Fixed, one-sided axle of a wheelchair's geared hub motor. Datum: outer face of the frame plate, z outward.
- Frame plate (z −6 to 0) and torque plate (0 to 4): 16.2 mm holes with upright flats 13.2 mm apart. M16 × 1.5 nut and washer inboard.
- Lip seal on 20 mm, z 5 to 9.
- Bearing bores: 20 mm, z 10 to 17; 15 mm, 34.5 to 44.5; 12 mm, from 62.5.
- Stator hub: 22 mm bore, z 19 to 27, keyed by a 3 mm pin at z 22. Opposite the pin, a gap 8 mm wide at the bore and 11 at the hub's outside, z 19 to 25.7, lets the cable's cores out.
- Planet carrier: round 15 mm bore, z 44.5 to 53.5, then hexagon bore, 13 mm across flats, out to z 62.
- A 7.5 mm cable enters inboard; its cores leave sideways at z 21.5.
- Brake release: 4 mm cross pin at z 30.8, sliding along z, pushed by a 5 mm rod and an M6 × 16 screw from the outer end.
- Loads: 700 N at z 34, doubled by kerbs; 29 N·m from the carrier, 24 net into the frame.
- 10,000 a year.

Inside the hub, everything that fits round the axle, except the cover's bearing and seal, goes on from the outer end, so the diameters step down that way from a 23.5 mm collar: 22, 17.5, 15 and 12. The cover's bearing slides on from the other end, over the 16 mm thread, to its 20 mm seat.

The axle is bored from both ends. An 8 mm hole takes the cable as far as a side hole, and a 5.1 mm one takes the release rod. They never meet. A slot 4.4 mm wide lets the cross pin move.

A milled hexagon takes the carrier's torque, and two flats pass it to the frame. The weakest place is where the flats meet the shoulder, 30 mm from the load. There 21 N·m on 366 mm³ gives 57 MPa of bending, or 115 over a kerb, which C45 bears easily unhardened. The part is turned, then its four seats are ground between centres, so that bearings and stator share one axis.

CAD program (CadQuery, mm):

```python
"""Motor axle. Hollow for the motor lead at one end and for the brake's release at the other. A hexagon takes the gear's reaction, and the flats pass it to the frame."""

import cadquery as cq

AXLE_D = 16
AXLE_AF = 13
AXLE_BORE = 8
AXLE_TAIL = 31
AXLE_END = 69.5
AXLE_COLLAR_D = 23.5
TORQUE_T = 4
COVER_BEARING = (20, 32, 7)
ROTOR_BEARING = (15, 24, 5)
SHELL_BEARING = (12, 28, 8)
COVER_BEARING_Z = 10
ROTOR_Z = 34.5
SHELL_BEARING_Z = 62.5
SPIDER_Z = 19
SPIDER_TOP = 27
SPIDER_BORE = 22
SPIDER_PRESS = 0.03
SPIDER_PIN_D = 3
CORE_HOLE_D = 8
LEAD_Z = 21.5
CARRIER_HEXAGON_Z = 53
RELEASE_PIN_Z = 30.8
RELEASE_ROD = (5, 22)
RELEASE_SCREW_L = 16
RELEASE_SLOT_W, RELEASE_SLOT_Z = 4.4, (27.8, 33.7)  # leaves the pin 0.9 for tolerances and the lining's wear

COLLAR_Z, HEXAGON_TOP = COVER_BEARING_Z + COVER_BEARING[2], SHELL_BEARING_Z - 1
AXLE_STEPS = [
    (AXLE_D, -AXLE_TAIL, TORQUE_T),
    (COVER_BEARING[0], TORQUE_T, COLLAR_Z),
    (AXLE_COLLAR_D, COLLAR_Z, SPIDER_Z),
    (SPIDER_BORE + SPIDER_PRESS, SPIDER_Z, SPIDER_TOP),
    (ROTOR_BEARING[0] + 2.5, SPIDER_TOP, ROTOR_Z),
    (ROTOR_BEARING[0], ROTOR_Z, HEXAGON_TOP),
    (SHELL_BEARING[0], HEXAGON_TOP, AXLE_END),
]
LEAD_BORE_END, ROD_BORE_D, ROD_BORE_END = LEAD_Z + 2.5, RELEASE_ROD[0] + 0.1, RELEASE_PIN_Z
RELEASE_THREAD_Z = AXLE_END - RELEASE_SCREW_L - 1
AXLE_PIN_Z = LEAD_Z + 0.5


def axle_profile():
    """(radius, z) from the threaded end to the outer end, with a lead-in at each seat."""
    corners = []
    for k, (d, start, end) in enumerate(AXLE_STEPS):
        if k < 2:
            corners += [(d / 2 - 0.8, start), (d / 2, start + 0.8), (d / 2, end)]
        elif k in (3, 5, 6):
            corners += [(d / 2, start), (d / 2, end - 0.5), (d / 2 - 0.5, end)]
        else:
            corners += [(d / 2, start), (d / 2, end)]
    return corners


rod = ROD_BORE_D / 2
axle = (
    cq.Workplane("XZ")
    .polyline([
        (AXLE_BORE / 2, -AXLE_TAIL),
        *axle_profile(),
        (3, AXLE_END),
        (3, RELEASE_THREAD_Z),
        (rod, RELEASE_THREAD_Z),
        (rod, ROD_BORE_END),
        (0, ROD_BORE_END - 1.5),
        (0, LEAD_BORE_END + 2.4),
        (AXLE_BORE / 2, LEAD_BORE_END),
    ])
    .close()
    .revolve(360, (0, 0, 0), (0, 1, 0))
)

flats = (
    cq.Workplane("XY", origin=(0, 0, -AXLE_TAIL))
    .pushPoints([(0, j * (AXLE_AF / 2 + 5)) for j in (-1, 1)])
    .rect(2 * AXLE_D, 10)
    .extrude(AXLE_TAIL + TORQUE_T)
)
hexagon = (
    cq.Workplane("XY", origin=(0, 0, CARRIER_HEXAGON_Z))
    .circle(AXLE_D / 2)
    .polygon(6, AXLE_AF, circumscribed=True)
    .extrude(HEXAGON_TOP - CARRIER_HEXAGON_Z)
    .rotate((0, 0, 0), (0, 0, 1), 30)
)
low, high = RELEASE_SLOT_Z
release_slot = (
    cq.Workplane("XZ", origin=(0, 0, (low + high) / 2))
    .slot2D(high - low, RELEASE_SLOT_W, 90)
    .extrude(AXLE_D, both=True)
)
core_hole = cq.Workplane("YZ", origin=(0, 0, LEAD_Z)).circle(CORE_HOLE_D / 2).extrude(AXLE_COLLAR_D / 2)
pin_hole = (
    cq.Workplane("YZ", origin=(-AXLE_STEPS[3][0] / 2, 0, AXLE_PIN_Z))
    .circle(SPIDER_PIN_D / 2)
    .extrude(7.5)
)

result = axle.cut(flats).cut(hexagon).cut(release_slot).cut(core_hole).cut(pin_hole)
```
